This nut lifts the second moving stage of a column. It runs on a hollow aluminium screw, hard anodised, 18 mm outside, with a single right-hand trapezoidal thread of 4 mm lead, 1.5 mm deep, flanks at 15 degrees, its groove 1.5 mm wide at the root.

Take the underside of the carrier that it pushes up as zero. The carrier has a 24 mm bore there, 12 mm deep, and four M3 threads on a 30 mm circle, open downward. A 41 mm round recess surrounds the nut below that face. Turning parts end 5 mm below zero and begin again 13 mm above it, and must not be touched. With the column closed, the screw's thread begins only 1 mm above zero, over a plain neck.

The load is up to 135 N, at 300 rpm, for about ten lifts an hour. The thread is greased; the air is dry, 5 to 40 °C. Quiet running matters and so does low friction, as the motor's torque is limited. We build 200 columns a year, with one in each.

A greased plastic nut runs quietly on hard-anodised aluminium and spares its coating, so I choose bearing-grade acetal. It is turned and threaded from bar, then drilled on the mill.

The carrier rests on the nut's flange, so lifting doesn't pull on the screws; they keep the nut from turning. The flange is 40 mm across and 4 mm thick, and the four M3 countersunk heads lie flush in its lower face, clear of the turning parts. A 23.95 mm body centres the nut in the carrier.

The whole nut is 16 mm high, which leaves 1 mm to the moving parts at each end. After the bore's chamfers about 3.2 turns of thread carry load, but only 2.3 with the column closed, as the screw's thread then begins 5 mm above the nut's lower face. The bore is 15.6 mm, so the threads overlap by 1.2 mm and give about 200 mm² of contact: 135 / 200 = 0.7 MPa. At the start of a lift the contact is about 150 mm²: 135 / 150 = 0.9 MPa. Both are low for acetal at 0.26 m/s and this light duty. The chamfers also remove the feather edge where the thread runs out.

The part in CadQuery (millimetres):

```python
"""Nut 2. z = 0 is the flange's lower face, 4 mm below the carrier's face that the brief takes as zero."""

import math
import cadquery as cq

LEAD = 4  # right-handed
SMALL_EDGE = 0.3
SLIP = 0.2  # here, how far the bore's chamfers run past the thread's root
CLEARANCE = {3: 3.4, 4: 4.5, 5: 5.5}
SUNK_HEAD = {3: 6.72, 4: 8.96}  # ISO 10642
BASE_BEARING = (8, 22, 7)  # 608, two of them
BASE_BEARING_Z = 28
PULLEY_Z = 3.6
SCREW_D = (10, 18, 26)
STARTS = (2, 1, 1)
NUT_DEPTH = (0.6, 1.2, 1.2)  # how far the nut's thread reaches in
NUT_ROOT = (0.9, 1.7, 1.7)
CREST_PLAY, FLANK_ANGLE = 0.25, 15
SCREW_SHOULDER = 2.5
NUT_H = (15, 16, 16)
NUT_D = (16, 24, 31)
NUT_FLANGE_W, NUT_FLANGE = (33, 40, 36.4), 4  # the third flange is square
NUT_PCD = (23, 30, 39)
NUT_PLAY = 0.05
RUNNING_GAP = 1  # between what turns and what doesn't
BEARING = {1: (17, 26, 5), 2: (25, 32, 4)}  # 6803 and 6705
SHOULDER_H = 2
RUN_OUT = 6
LOCKNUT_H = 4
JOURNAL_START = LOCKNUT_H + 0.5
NUT_Z = [46.5]
SCREW_Z = [PULLEY_Z]
THREAD_Z = [BASE_BEARING_Z + 2 * BASE_BEARING[2] + SCREW_SHOULDER]
BEARING_Z, BOSS_TOP_Z = {}, {}
for k in (1, 2):
    SCREW_Z.append(NUT_Z[k - 1] + NUT_H[k - 1] + RUNNING_GAP)
    BEARING_Z[k] = SCREW_Z[k] + JOURNAL_START
    BOSS_TOP_Z[k] = BEARING_Z[k] + BEARING[k][2]
    THREAD_Z.append(BOSS_TOP_Z[k] + SHOULDER_H + RUN_OUT)
    NUT_Z.append(BOSS_TOP_Z[k] + SHOULDER_H + RUNNING_GAP)


def corners(dx, dy):
    """The four points of a rectangular pattern."""
    return [(a * dx / 2, b * dy / 2) for a, b in ((-1, -1), (1, -1), (1, 1), (-1, 1))]


def nut_holes(k):
    return corners(NUT_PCD[k] / math.sqrt(2), NUT_PCD[k] / math.sqrt(2))


def groove(root, mouth, width, z):
    """One turn of a trapezoidal groove that starts at height z on the x axis; root and mouth are radii."""
    half = width / 2 + abs(mouth - root) * math.tan(math.radians(FLANK_ANGLE))
    path = cq.Wire.makeHelix(LEAD, LEAD, root, center=cq.Vector(0, 0, z))
    return (
        cq.Workplane("XZ")
        .polyline([(root, z - width / 2), (mouth, z - half), (mouth, z + half), (root, z + width / 2)])
        .close()
        .sweep(path, isFrenet=True)
    )


def nut_phase(k):
    """Height of the nut's groove on the x axis, so that it takes the screw's ridge."""
    return (THREAD_Z[k] + LEAD / STARTS[k] / 2 - NUT_Z[k]) % LEAD


def nut_mouth(k):
    """The chamfer at both ends of the nut's bore, which runs past the thread's root and leaves no feather edge."""
    return NUT_DEPTH[k] + CREST_PLAY + SLIP


k = 1

bore, body = SCREW_D[k] - 2 * NUT_DEPTH[k], NUT_D[k] - NUT_PLAY
part = (
    cq.Workplane("XY")
    .circle(NUT_FLANGE_W[k] / 2)
    .extrude(NUT_FLANGE)
    .union(cq.Workplane("XY").circle(body / 2).extrude(NUT_H[k]))
    .faces(">Z")
    .edges()
    .chamfer(SMALL_EDGE)
    .faces("<Z")
    .workplane(origin=(0, 0, 0))
    .pushPoints(nut_holes(k))
    .cskHole(CLEARANCE[3], SUNK_HEAD[3], 90, depth=NUT_FLANGE)
    .cut(cq.Workplane("XY").circle(bore / 2).extrude(NUT_H[k]))
)
part = (
    part.edges("%CIRCLE")
    .filter(lambda e: abs(2 * e.radius() - bore) < 0.01)
    .chamfer(nut_mouth(k))
)

turn = groove(SCREW_D[k] / 2 + CREST_PLAY, bore / 2 - CREST_PLAY, NUT_ROOT[k], nut_phase(k))
thread = (
    cq.Workplane("XY")
    .pushPoints([(0, 0, i * LEAD) for i in range(-2, NUT_H[k] // LEAD + 2)])
    .eachpoint(turn.val())
)

result = part.cut(thread)
```
